- Floating middle of a shaft coupling between a stepper motor and a ball screw. It passes torque while the shafts run up to 0.09 mm out of line.
- Datum: floor of the first hub's hollow, x = 0. The second hub's floor faces it at x = 6.
- Each hollow is 18 mm in diameter and crossed by a tenon 3.00 wide and 2.7 high, with 1.1 mm fillets where it meets the rim and 0.3 mm chamfers along its top edges. The two tenons are at right angles.
- The motor's 8 mm shaft passes through the middle.
- Torque 0.9 N m at a stall, up to 3,000 rpm. No backlash, no thrust on the motor, low side force.
- Greased; fitted by hand; replaceable.
- 1,000 a year.

No backlash and low side force pull against each other: the disc must grip the tenons and still slide. Greased acetal on aluminium does both. The slots are 2.97 mm wide, 0.03 mm under the tenon. I mill them from sheet and finish both flanks from one zero, because their width sets the grip.

The outside is 17.4 mm and the bore 8.6 mm, so there is 0.3 mm to float in the hollow and round the shaft, against 0.09 mm of offset. A thickness of 5.8 mm in a 6 mm gap leaves 0.2 mm of end play, so no thrust passes. Each slot is 2.8 mm deep, 0.1 mm more than the tenon.

The flanks stay parallel out to radius 7, then flare to clear the fillets. At a stall each takes 0.9 N m / (2 × 5.5 mm) = 82 N on about 3.0 × 2.2 mm, or 12 MPa, well below acetal's yield of about 65. Both faces are alike, so it fits either way round.

The model, in CadQuery:

```python
"""Coupling disc. A slot in each face, at right angles; the motor's shaft passes through. It goes in either way round, with lithium grease."""

import cadquery as cq

cut_w = 0.6
hollow_d = 18
tenon_w = 3
tenon_h = 2.7
tenon_angle = 45
disc_float, disc_end_play = 0.3, 0.2  # the disc's room along each tenon, and between the hubs
disc_grip, disc_flank, disc_slot_depth = 0.03, 7, tenon_h + 0.1  # its slots are gauged 0.01 to 0.05 narrower than the tenons, so it has no backlash
motor_shaft_d = 8
disc_d, disc_bore, disc_t = hollow_d - 2 * disc_float, motor_shaft_d + 2 * disc_float, 2 * tenon_h + cut_w - disc_end_play


def both_sides(half):
    """The corners of a symmetric outline, from those of its right half, bottom to top."""
    return [*half, *[(-u, v) for u, v in reversed(half)]]


def across(x):
    """The plane across the shafts at x; its axes are y and z."""
    return cq.Workplane("YZ", origin=(x, 0, 0))


def disc_slot(flare=4):
    """Plan of a slot in the disc, run on past its rim. The ends flare to clear the tenon's fillets."""
    v = (tenon_w - disc_grip) / 2
    return both_sides([(disc_flank, -v), (disc_flank + flare, -v - flare), (disc_flank + flare, v + flare), (disc_flank, v)])


def tenon_plane(x, way):
    """The plane across the coupling at x, with its first axis along the tenon of the hub that faces this way."""
    return across(x).transformed(rotate=(0, 0, way * tenon_angle))


disc = across(0).circle(disc_d / 2).circle(disc_bore / 2).extrude(disc_t)
for x, way in ((0, 1), (disc_t, -1)):
    disc = disc.cut(tenon_plane(x, way).polyline(disc_slot()).close().extrude(way * disc_slot_depth))

result = disc
```
